- Gives a pool cleaner's wheel its grip on plaster, tile or vinyl, under water and without leaving marks.
- The axle stands 87.5 mm above the floor.
- Rim: 169.4 mm across and 21 mm wide, with 12 evenly spaced ribs across it. For draft they narrow from 4 mm wide at the rim's inner edge to 3.6 mm at its outer side, and their tops fall from 85.7 to 85.5 mm radius.
- The rim's outer side is flat in to 150.4 mm diameter. Its inner edge is about 2 mm thick, with open space inside it.
- The cleaner's body stands 5 mm from the rim's inner edge.
- Worst drive: 1.9 N m on one wheel.
- Owners change it at home, without glue.
- 180,000 a year, for sunlight and chlorinated water.

To come off by hand and still stay on, the tyre has to stretch. I mould it in white TPU, which is elastic, wears slowly and carries no black filler to mark a liner.

The axle's height makes it 175 mm across, which leaves 2.8 mm of tread over the rim. Lips 2.5 mm thick wrap both sides of the rim and reach in to 152 mm. To pass over the rim's ribs they stretch from 76 to 85.7 mm radius, or 13%. The whole tyre is 26 mm wide and clears the body by 2.5 mm.

Twelve grooves taper with the ribs and fit over them with 0.05 mm of play, so drive doesn't depend on the tyre's grip on the rim. At 1.9 N m each rib pushes with less than 2 N. Above the grooves 1.75 mm of tread remains, and that sets how far the tyre may wear. The tread's edges are rounded to 2.5 mm. Liner marks and grip need a trial in a pool.

CAD program (build123d, mm):

```python
"""Tyre. z runs along the axle, away from the cleaner's body; the tyre's outer face lies at z = 0."""

import functools
import math
from build123d import *

TYRE_R, TYRE_W, TYRE_LIP_R, TYRE_LIP, RIM_R = 87.5, 26, 76, 2.5, 84.7
TYRE_KEYS, KEY_W, KEY_H = 12, 4, 1  # ribs on the rim that drive the tyre


def lean(height, degrees):
    return height * math.tan(math.radians(degrees))


def outline(corners, inset, z):
    """A polygon, counter-clockwise, drawn in by inset; a corner's third number is its radius."""
    points, sharp = [Vector(c[0], c[1], z) for c in corners], []
    for a, b, c in zip(points[-1:] + points, points, points[1:] + points):
        u, v = (b - a).normalized(), (c - b).normalized()
        sharp.append((b + Vector(0, 0, 1).cross(u + v) * (inset / (1 + u.dot(v))), u, v))
    if len(corners[0]) == 2:
        return Wire.make_polygon([p for p, _, _ in sharp])
    arcs = []
    for (p, u, v), corner in zip(sharp, corners):
        reach = (corner[2] - inset) * math.tan(math.acos(u.dot(v)) / 2)
        arcs.append(Edge.make_tangent_arc(p - u * reach, u, p + v * reach))
    return Wire([e for a, b in zip(arcs, arcs[1:] + arcs) for e in (a, Edge.make_line(a @ 1, b @ 0))])


def prism(corners, z0, z1, draft, inset=0.0):
    """A polygon that stands at z0 and narrows toward z1 by draft; a negative draft widens it."""
    return Solid.make_loft([outline(corners, inset, z0), outline(corners, inset + lean(abs(z1 - z0), draft), z1)], ruled=True)


def strip(a, b, width):
    """The corners of a band from a to b."""
    n = Vector(a[1] - b[1], b[0] - a[0]).normalized() * (width / 2)
    return [(p[0] + k * n.X, p[1] + k * n.Y) for p, k in ((a, -1), (b, -1), (b, 1), (a, 1))]


def around(shape, count, start=0.0):
    return [shape.rotate(Axis.Z, start + k * 360 / count) for k in range(count)]


def tyre_keys(play):
    key = prism(strip((RIM_R - 1.2, 0), (RIM_R + KEY_H + play, 0), KEY_W + 2 * play), TYRE_LIP - TYRE_W, -TYRE_LIP, 0.55)
    return around(key, TYRE_KEYS, 180 / TYRE_KEYS)


@functools.cache
def make_tyre():
    with BuildPart() as tyre:
        with BuildSketch(Plane.XZ) as section:
            with Locations((TYRE_LIP_R, 0)):
                Rectangle(TYRE_R - TYRE_LIP_R, TYRE_W, align=(Align.MIN, Align.MAX))
            fillet(section.vertices().group_by(Axis.X)[-1], 2.5)
            chamfer(section.vertices().group_by(Axis.X)[0], 0.5)
            with Locations((RIM_R, -TYRE_LIP)):
                Rectangle(12, TYRE_W - 2 * TYRE_LIP, align=(Align.MAX, Align.MAX), mode=Mode.SUBTRACT)
        revolve(axis=Axis.Z)
        add(tyre_keys(0.05), mode=Mode.SUBTRACT)
    return tyre.part


result = make_tyre()
```
